A patrol robot finds kerb edges with a laser range sensor that looks out of a slot in its front. Please design the part that holds and aims the left one.

The sensor is a cylinder, 18 in diameter and 30 long, with a 24 collar behind. It must look 20° down and 18° outward from straight ahead, with its face 7 behind the slot's back wall, out of the rain.

Datum: robot centre, front at -y, z from the ground. The back wall is 2.5 mm black ASA, an upright hollow cylinder of radius 520 whose axis stands at y -832. It has a window 30 wide and 28 high, corners 4, centred at x 110, z 296. The part is put in from behind, must close the window against spray and may lap the wall by 8 all round.

There is no load but vibration. 150 a year.

At x 110 the hollow wall faces 12° inward, while the sensor must look 18° outward and 20° down. A barrel at such a skew through a curved flange would need slides in a mould and several set-ups on a mill. Sintered PA12 makes it in one piece without a tool, which suits 150 a year. Black powder matches the slot.

A flange 42 x 38 and 3 thick follows the back of the wall. It laps the window by 6 at the sides and 5 above and below, enough for a glue joint that also seals. A spigot 0.3 smaller than the window all round fills it and ends flush with the slot's face, so no ledge holds water.

The barrel is 24 outside and 18.4 inside: 0.2 all round for glue. It ends 30 behind the sensor's face, so the sensor's collar stops against it and sets the depth of 7. The bore runs on through the spigot, so the beam's way is open.

The model, in OpenSCAD:

```openscad
// Left kerb holder. Bonded behind the slot liner: its spigot fills a window, and its barrel aims the sensor.

$fn = 96;

BOND = 0.2;
SLOT_TOP = 332;
LINER_WALL = 2.5;
LINER_BACK = 312;
LINER_BACK_R = 520;
KERB_X = 110;
KERB_Z = 296;
KERB_DIP = 20;
KERB_TOE = 18;  // from the front (-y) toward +x
KERB_D = 18;
KERB_L = 30;
KERB_SUNK = 7;
KERB_WINDOW = [30, 28];
KERB_FLANGE = [42, 38, 3];

KERB_Y = sqrt(pow(LINER_BACK_R, 2) - pow(KERB_X, 2)) - LINER_BACK - LINER_BACK_R;

wide = KERB_FLANGE[0];
high = KERB_FLANGE[1];
thick = KERB_FLANGE[2];

// The sensor's place, with its z along the aim.
module kerb_place() {
    translate([KERB_X, KERB_Y, KERB_Z])
        rotate([90 + KERB_DIP, 0, KERB_TOE])
            translate([0, 0, -KERB_SUNK])
                children();
}

// All that lies before the back of the slot, grown so far.
module before_liner(grow) {
    translate([0, -LINER_BACK - LINER_BACK_R, 0])
        cylinder(r = LINER_BACK_R + grow, h = 2 * SLOT_TOP, $fn = 720);
}

// A rounded block through the wall, from behind it toward the front.
module through_wall(width, height, r) {
    translate([KERB_X, -(LINER_BACK - 20), KERB_Z])
        rotate([90, 0, 0])
            linear_extrude(height = 50)
                offset(r = r)
                    square([width - 2 * r, height - 2 * r], center = true);
}

module flange() {
    intersection() {
        through_wall(wide, high, 6);
        before_liner(LINER_WALL + BOND + thick);
    }
}

module barrel() {
    kerb_place()
        translate([0, 0, -KERB_L])
            cylinder(r = KERB_D / 2 + 3, h = KERB_L + KERB_SUNK + 10);
}

module spigot() {
    intersection() {
        through_wall(KERB_WINDOW[0] - 3 * BOND, KERB_WINDOW[1] - 3 * BOND, 4);
        before_liner(LINER_WALL + 1);
    }
}

difference() {
    union() {
        difference() {
            union() {
                flange();
                barrel();
            }
            before_liner(LINER_WALL + BOND);
        }
        spigot();
    }
    before_liner(0);
    kerb_place()
        cylinder(r = KERB_D / 2 + BOND, h = 3 * KERB_L, center = true);
}
```
